Design the emergency stop of a robotic mower: one press anywhere on it must open two Hall switches under a closed lid.

Datum: the hinge axis, which runs across the mower. The lid's top lies 14 mm below it. Cradles with 5.2 mm slots stand at y ±27, and screw bosses beyond them begin at ±34. The slots are open at the top; washers on the bosses, 2.7 mm above the axis, reach in to ±30.5 and keep the pins down. The switches sit under the lid 46 mm behind the axis at y ±23.5. Each needs a 6 x 4 mm magnet resting within 1.5 mm of the lid, and has opened once it has risen 3.7 mm. Two springs of 12 mm diameter stand on the lid 33 mm ahead, at y ±12. At 33 mm length they push 3.7 N each. A rib stops the front edge after 8°.

The button shows through an opening of 50 x 76 mm, centred 33.5 mm ahead and 12.5 mm above the axis. Abuse load 100 N; sun and rain.

One rigid piece makes both switches act together, so cap, arms and hinge pins are a single moulding in red ASA, which keeps its colour outdoors. The cap is 48 x 75 mm with a 3 mm top, and stands free in its opening, so grit and rain fall past it.

Two arms run back over the hinge to the magnets' pockets, whose floors are 1.1 mm thick. At 8 degrees the magnets rise at least 46 x sin 8° = 6.4 mm, well beyond the 3.7 needed. The arms are only 2.2 to 2.9 mm thick but deep, so they are stiff in the direction of the press.

The 5 mm pins end at y ±33.6, just short of the bosses. Spigots under the cap centre the springs, which put 7.4 N under the finger at first. At 100 N in the middle of the cap the rib carries 59 N and each pin about 20 N, or 4 MPa in bending. At a rear corner one pin takes about 90 N, or 18 MPa, still less than half of the 45 MPa or so that ASA bears.

The part in build123d (millimetres):

```python
"""Stop button. A rocker: its two arms rest their magnets on the lid, and a press anywhere on the cap lifts both.
+x is the mower's tail and z is up; the hinge axis lies at x = -20, z = 195."""

import math
from build123d import *

WALL = 3  # covers
CORNER = WALL / 2
DRAFT = 1
SCREW_BOSS = 8
TURRET_Z = 181
MAGNET = (6, 4)
STOP_X, STOP_SIZE, STOP_R, STOP_FOOT, STOP_TOP, STOP_DRAFT = -53, (48, 75), 12, 204, 217, 7
ROCKER_X = -20
ROCKER_Z = 195
ROCKER_Y = 23.5
ROCKER_PIN = 5
ROCKER_SCREW_Y = 38
STOP_SPRING_Y, SPIGOT_D, STOP_MAGNET_X, MAGNET_FLOOR = 12, 9.6, 26, 1.1


def tan(degrees):
    return math.tan(math.radians(degrees))


def both(spots):
    """Each place on the left and on the right."""
    return [(x, side * y, *rest) for x, y, *rest in spots for side in (-1, 1)]


def peg(x, y, z0, z1, d, draft=DRAFT):
    """A round that is d across at z1 and widens toward z0."""
    base, plane = d / 2 + abs(z1 - z0) * tan(draft), Plane((x, y, z0), z_dir=(0, 0, 1 if z1 > z0 else -1))
    return Solid.make_cone(base, d / 2, abs(z1 - z0), plane) if draft else Solid.make_cylinder(d / 2, abs(z1 - z0), plane)


def slab(x, size, r, z0, z1, draft=DRAFT, grow=0, y=0):
    """A rounded block that has its size at z0 and narrows toward z1."""
    with BuildPart() as form:
        for z, out in ((z0, grow), (z1, grow - abs(z1 - z0) * tan(draft))):
            with BuildSketch(Plane((x, y, z))):
                RectangleRounded(size[0] + 2 * out, size[1] + 2 * out, r + out)
        loft(ruled=True)
    return form.part


def outline(profile):
    """A polygon; a third number rounds that corner."""
    with BuildSketch() as shape:
        Polygon(*(corner[:2] for corner in profile), align=None)
        for x, y, radius in (corner for corner in profile if len(corner) > 2):
            fillet(shape.vertices().sort_by_distance((x, y, 0))[0], radius)
    return shape.sketch


def turned(*profile, angle=360):
    """A profile of (radius, z) revolved about z."""
    with BuildPart() as form:
        with BuildSketch(Plane.XZ):
            add(outline(profile))
        revolve(axis=Axis.Z, revolution_arc=angle)
    return form.part


def across(width, *profile):
    """A profile of (x, z) drawn out evenly to both sides."""
    with BuildPart() as form:
        with BuildSketch(Plane.XZ):
            add(outline(profile))
        extrude(amount=width / 2, both=True)
    return form.part


def crowned(form, radius):
    """The form with its top edge rounded."""
    return form.fillet(radius, form.edges().group_by(Axis.Z)[-1])


def stack(*levels):
    """Flat outlines (z, points), joined by straight faces."""
    return Solid.make_loft([Wire.make_polygon([(*p, z) for p in points]) for z, points in levels], True)


def oblong(x0, x1, half):
    return [(x0, -half), (x1, -half), (x1, half), (x0, half)]


ROCKER_SCREWS, STOP_SPRINGS, STOP_MAGNETS = (both([spot]) for spot in ((ROCKER_X, ROCKER_SCREW_Y), (STOP_X, STOP_SPRING_Y), (STOP_MAGNET_X, ROCKER_Y)))


def finger_top():
    """The upper edge of a rocker arm, from the button's rim over the pivot to the magnet."""
    rim, tip = STOP_X + STOP_SIZE[0] / 2, TURRET_Z + MAGNET_FLOOR + MAGNET[1] + 1.9
    return [(rim, STOP_FOOT), (rim + 2, ROCKER_Z + 5), (ROCKER_X, ROCKER_Z + ROCKER_PIN / 2 + 0.3), (ROCKER_X + 13, ROCKER_Z - 1), (STOP_MAGNET_X - 7, tip), (STOP_MAGNET_X - 3.6, tip)]


under, edge = STOP_TOP - WALL, finger_top()
tip, reach = edge[-1], ROCKER_SCREW_Y - SCREW_BOSS / 2 - 0.4
arm = across(6, (STOP_X - 14, under + 1), (edge[0][0] - 3.4, under + 1), (edge[0][0] - 1.2, STOP_FOOT + 4), *edge, (tip[0], TURRET_Z + 1), (ROCKER_X + 13, TURRET_Z + 2), (ROCKER_X - 4, ROCKER_Z - 8),
             (ROCKER_X - 16, ROCKER_Z - 1), (STOP_X - 14, under - 4))
arm &= stack((TURRET_Z, oblong(-99, 99, 1.1)), (under + 1, oblong(-99, 99, 1.44)))
pin = turned((0, 0), (ROCKER_PIN / 2, 0), (ROCKER_PIN / 2, reach - ROCKER_Y - 0.4), (ROCKER_PIN / 2 - 0.4, reach - ROCKER_Y), (0, reach - ROCKER_Y))
with BuildPart() as button:
    add(slab(STOP_X, STOP_SIZE, STOP_R, STOP_FOOT, STOP_TOP, STOP_DRAFT))
    chamfer(button.edges().group_by(Axis.Z)[-1], 2.5)
    add(crowned(slab(STOP_X, STOP_SIZE, STOP_R, STOP_FOOT - 1, under, STOP_DRAFT + 2, -2.1), CORNER), mode=Mode.SUBTRACT)
    add(slab(STOP_X - STOP_SIZE[0] / 2 + 0.7, (1.5, 6), 0.5, STOP_FOOT, STOP_FOOT + 2))  # a flat for the gate
    add([arm.translate((0, side * ROCKER_Y, 0)) for side in (-1, 1)])
    fillet(button.edges(Select.NEW).filter_by(lambda edge: edge.center().Z > STOP_FOOT + 1), 0.5)
    add([pin.moved(Location((ROCKER_X, side * ROCKER_Y, ROCKER_Z), (-90 * side, 0, 0))) for side in (-1, 1)])
    add([*(peg(x, y, tip[1], TURRET_Z, MAGNET[0] + 3.4) for x, y in STOP_MAGNETS), *(peg(x, y, under + 1, under - 4, SPIGOT_D - 0.4, 3) for x, y in STOP_SPRINGS)])
    add([*(peg(x, y, tip[1] + 1, TURRET_Z + MAGNET_FLOOR, MAGNET[0] + 0.1, 0.6) for x, y in STOP_MAGNETS), *(peg(x, y, under - 5, under, SPIGOT_D - 3.6) for x, y in STOP_SPRINGS)], mode=Mode.SUBTRACT)

result = button.part
```
